A hydrogen cylinder lies across the top of a drone, on two saddles. Two cradle halves, one turned half a turn, carry the saddles' ends. Design one half; 80 a year.

Datum: hull centre, on the top deck; x toward this half, z up. The deck has a 280 mm round opening at the centre, through which a fuel cell breathes, so leave plenty of it open.

The saddles are shells, 25 mm wide inside and open below, at y = ±69. Their lower edges rest at z = 18.5. An M4 bolt along y holds each at (102, ±69, 26.5).

The cylinder weighs 4.6 kg with its regulator. When a parachute opens it pulls down at 5 g, and half of that, 113 N, comes here. A clip for a 6 mm gas hose needs an M3 hole at (21, -91). Screw heads at (138, ±111) must stay reachable, as must a mast foot, 40 mm wide, at (200, 0).

The half has to bridge from solid deck, outside the opening, to two points about 17 mm inside its edge. It does so with a thin platform between two hollow piers. Sintered PA12 makes these closed shapes without a mould, and one shape serves both sides.

The platform is 1.6 mm thick with its top at 18.5 mm, where the saddles rest. An opening 96 mm wide reaches 80 mm out from the centre and lets the air through. Two lugs, 24.5 mm thick, fill the saddles' width with 0.25 mm to spare on each side, so the cross bolts clamp without bending the shells much.

Each lug carries about 57 N. A rib, 3 mm thick and 8 mm deep, ties it to a 3 mm web that runs down to the pier. The piers have 2 mm walls and two M4 bolts each, in bosses 11 mm across. They stand 40 mm high, with two shallow grooves and a 4 mm hole in the top.

The part in FreeCAD (millimetres):

```python
"""Cradle half."""

import FreeCAD as App
import Part
from FreeCAD import Vector

CLEAR = {3: 3.4, 4: 4.5, 5: 5.5, 6: 6.6}                                # ISO 273 medium
BELLY_Z, DECK_T, WALL_H = 493.5, 1.5, 48
BAY_Z = BELLY_Z + DECK_T
ROOF_Z = BAY_Z + WALL_H
TOP_Z = ROOF_Z + DECK_T
SADDLE_Y = 69
SADDLE_T = 28
SADDLE_WALL = 1.5
PLATFORM_Z, PLATFORM_T, PLATFORM_Y, BAY_ARC = 563, 1.6, 98, (224, 78)
PLATFORM_EYE = (160, 96, 20)                                            # air for the fuel cell
LUG_X, LUG_W, LUG_Z = 102, 16, 571
PIER_FOOT = [(141, 100), (154, 133), (194, 131), (209, 96), (178, 56)]
PIER_TOP = [(142, 98), (152, 126), (191, 127), (197, 102), (168, 57)]
PIER_H, PIER_SCREWS, PIER_SEAT, PIER_GROOVES = 40, [(163, 115), (184, 116)], 7, (5, 27)
PIER_HOLE_AT, PIER_HOLE_D = (174, 93), 4
PIER_WALL, PIER_BOSS_R, PIER_WEB, LUG_RIB = 2, 5.5, 3, (3, 8)           # a rib ties each lug to its pier's web
HOSE_X = 10
CLIP_Y = -91
CLIP_REACH = 11


def both_y(half):
    return [*half, *[(x, -y) for x, y in reversed(half)]]


def outline(points, z, inset=0):
    """A closed polygon at height z, moved in by inset."""
    turn = sum(a[0] * b[1] - b[0] * a[1] for a, b in zip(points, points[1:] + points[:1]))
    if turn < 0:
        points = points[::-1]
    corners = []
    for a, b, c in zip(points[-1:] + points[:-1], points, points[1:] + points[:1]):
        u = Vector(b[0] - a[0], b[1] - a[1], 0).normalize()
        v = Vector(c[0] - b[0], c[1] - b[1], 0).normalize()
        k = inset / (1 + u.dot(v))
        corners.append(Vector(b[0] - k * (u.y + v.y), b[1] + k * (u.x + v.x), z))
    return Part.makePolygon(corners + corners[:1])


def prism(wire, direction):
    return Part.Face(wire).extrude(direction)


def with_mirror(shape):
    return [shape, shape.mirror(Vector(0, 0, 0), Vector(0, 1, 0))]


CLIP_BOLTS = [(HOSE_X + CLIP_REACH, CLIP_Y)]

under = PLATFORM_Z - PLATFORM_T - TOP_Z
deck = both_y([(0.2, PLATFORM_Y), (PIER_TOP[0][0] + 8, PLATFORM_Y), (PIER_TOP[4][0] + 2, PIER_TOP[4][1] + 4)])

pier = Part.makeLoft([outline(PIER_FOOT, 0), outline(PIER_TOP, PIER_H)], True, True)
for z in PIER_GROOVES:
    between = [tuple(a + (b - a) * z / PIER_H for a, b in zip(p, q)) for p, q in zip(PIER_FOOT, PIER_TOP)]
    groove = prism(outline(between, z, -3), Vector(0, 0, 1.5))
    groove = groove.cut(prism(outline(between, z, 1), Vector(0, 0, 1.5)))
    pier = pier.cut(groove)
# web under the platform
web = prism(Part.makePolygon([
    Vector(60, PLATFORM_Y, under),
    Vector(PIER_FOOT[0][0] - 12, PLATFORM_Y, 0),
    Vector(PIER_FOOT[0][0] + 6, PLATFORM_Y, 0),
    Vector(PIER_FOOT[0][0] + 6, PLATFORM_Y, under),
    Vector(60, PLATFORM_Y, under),
]), Vector(0, -PIER_WEB, 0))
rib_x = LUG_X - LUG_RIB[0] / 2
rib = prism(Part.makePolygon([
    Vector(rib_x, SADDLE_Y - SADDLE_T, under),
    Vector(rib_x, SADDLE_Y, under - LUG_RIB[1]),
    Vector(rib_x, PLATFORM_Y - 1, under - LUG_RIB[1]),
    Vector(rib_x, PLATFORM_Y - 1, under),
    Vector(rib_x, SADDLE_Y - SADDLE_T, under),
]), Vector(LUG_RIB[0], 0, 0))
pier = pier.fuse([web, rib]).removeSplitter()

room = Part.makeLoft([outline(PIER_FOOT, 0, PIER_WALL), outline(PIER_TOP, PIER_H - PIER_WALL, PIER_WALL)], True, True)
room = room.cut([Part.makeCylinder(PIER_BOSS_R, PIER_H, Vector(x, y, 0)) for x, y in PIER_SCREWS])

platform = prism(outline(deck, under), Vector(0, 0, PLATFORM_T))
eye_l, eye_w, eye_r = PLATFORM_EYE
eye = Part.makeBox(eye_l, eye_w, PLATFORM_T, Vector(-eye_l / 2, -eye_w / 2, under))
eye = eye.makeFillet(eye_r, [e for e in eye.Edges if abs(e.Length - PLATFORM_T) < 1e-6])
cuts = [eye, Part.makeCylinder(BAY_ARC[1], PLATFORM_T, Vector(BAY_ARC[0], 0, under))]
cuts += [Part.makeCylinder(CLEAR[3] / 2, PLATFORM_T, Vector(x, y, under)) for x, y in CLIP_BOLTS]
platform = platform.cut(cuts)

body = platform.fuse(with_mirror(pier)).removeSplitter()
body = body.cut(with_mirror(room))

lug_t = SADDLE_T - 2 * SADDLE_WALL - 0.5
lug_y = SADDLE_Y - lug_t / 2
lug_top = LUG_Z - TOP_Z
lug_foot = lug_top - (LUG_Z - PLATFORM_Z + 1)
left, right = LUG_X - LUG_W / 2, LUG_X + LUG_W / 2
a = Vector(left, lug_y, lug_foot)
b = Vector(right, lug_y, lug_foot)
c = Vector(right, lug_y, lug_top)
d = Vector(left, lug_y, lug_top)
lug = prism(Part.Wire([
    Part.LineSegment(a, b).toShape(),
    Part.LineSegment(b, c).toShape(),
    Part.Arc(c, Vector(LUG_X, lug_y, lug_top + LUG_W / 2), d).toShape(),
    Part.LineSegment(d, a).toShape(),
]), Vector(0, lug_t, 0))
lug = lug.cut(Part.makeCylinder(CLEAR[4] / 2, lug_t, Vector(LUG_X, lug_y, lug_top), Vector(0, 1, 0)))
body = body.fuse(with_mirror(lug)).removeSplitter()

for x, y in both_y(PIER_SCREWS):
    body = body.cut(Part.makeCylinder(CLEAR[4] / 2, PIER_H, Vector(x, y, 0)))
    body = body.cut(Part.makeCylinder(4, PIER_H, Vector(x, y, PIER_SEAT)))
for x, y in both_y([PIER_HOLE_AT]):
    body = body.cut(Part.makeCylinder(PIER_HOLE_D / 2, 5, Vector(x, y, PIER_H - 5)))

result = body.removeSplitter()
Part.show(result)
```
